Each drive wheel of our patrol robot moves up and down on a pair of upright guides. Please design the guide; we need 400 a year.

It stands between two aluminium blocks whose facing surfaces are 139 mm apart. Each block is 10 thick and has a round seat of 12 diameter, 4 deep, with a 6.6 hole through the remaining 6 on the same axis. Only the outer faces of the blocks can be reached with a tool.

Two sealed linear ball bushes of 12 bore run on it, with centres 44.5 apart. At rest these lie 35 and 79.5 above the lower block's face, and they travel 17 down and 15 up. When the robot stands on its two drive wheels alone, the pair puts a couple of 11 N m on one guide. Expect dust and drips from wet cars.

Balls run straight on this surface, so it has to be hard, smooth and proof against rust. I take hardened shaft steel, turn the ends, grind it centreless and hard chrome it.

The diameter follows from the bushes. Ball bushes of 12 bore want a shaft of 12 g6, 11.983 to 11.994, and that is the finished diameter, over the chrome. I draw its middle, 12 less 0.012 of play. With 0.04 of play the guide would be at least 0.023 too thin: fewer balls would carry, and the wheel could knock. I ask the blocks' designer to bore the seats to 12 H7, 12.000 to 12.018, so that the guide slips in with 0.006 to 0.035 to spare. Strength doesn't decide it. The couple gives end reactions of 11 / 0.139 = 79 N. With the bushes at the bottom of their travel, the upper one is 76.5 from the top block, so the bending moment is 6.1 N m and the stress about 36 MPa.

The length is 139 + 2 x 4 = 147, so the ends bear on the floors of both seats and set the distance between the blocks. Since tools reach only the outer faces, each end is tapped M6, 16 deep, in a 20 deep hole. An M6 x 20 screw through the 6 mm floor gets 14 of thread. Chamfers of 0.8 lead the ends into seats and bushes.

The part in FreeCAD (millimetres):

```python
"""Guide. It stands on z = 0, the floor of the lower seat, 4 below the lower block's face."""

import FreeCAD as App
import Part
from FreeCAD import Vector

WALL = 3  # of the robot's cover; here it only helps to work out the length
MIDDLE_Z = 186
GUIDE_D = 12
GUIDE_PLAY = 0.012  # the middle of 12 g6, over the chrome
GUIDE_SEAT = 4
GUIDE_THREAD = 16
END_BLOCK_H = 10
PLATE_Z = 24
PLATE_T = 6
FLOOR_Z = PLATE_Z + PLATE_T
ROOF_Z = MIDDLE_Z + WALL


def holes(shape, z, inward, places, d, depth):
    """Round holes from a face inward."""
    for x, y in places:
        shape = shape.cut(Part.makeCylinder(d / 2, depth, Vector(x, y, z), inward))
    return shape


GUIDE_L = ROOF_Z - FLOOR_Z - 2 * (END_BLOCK_H - GUIDE_SEAT)

r = (GUIDE_D - GUIDE_PLAY) / 2
part = Part.makeCylinder(r, GUIDE_L)
part = part.makeChamfer(0.8, [e for e in part.Edges if isinstance(e.Curve, Part.Circle)])
for z, inward in ((GUIDE_L, Vector(0, 0, -1)), (0, Vector(0, 0, 1))):
    part = holes(part, z, inward, [(0, 0)], 6, GUIDE_THREAD)
    part = holes(part, z, inward, [(0, 0)], 5, GUIDE_THREAD + 4)

result = part.removeSplitter()
Part.show(result)
```
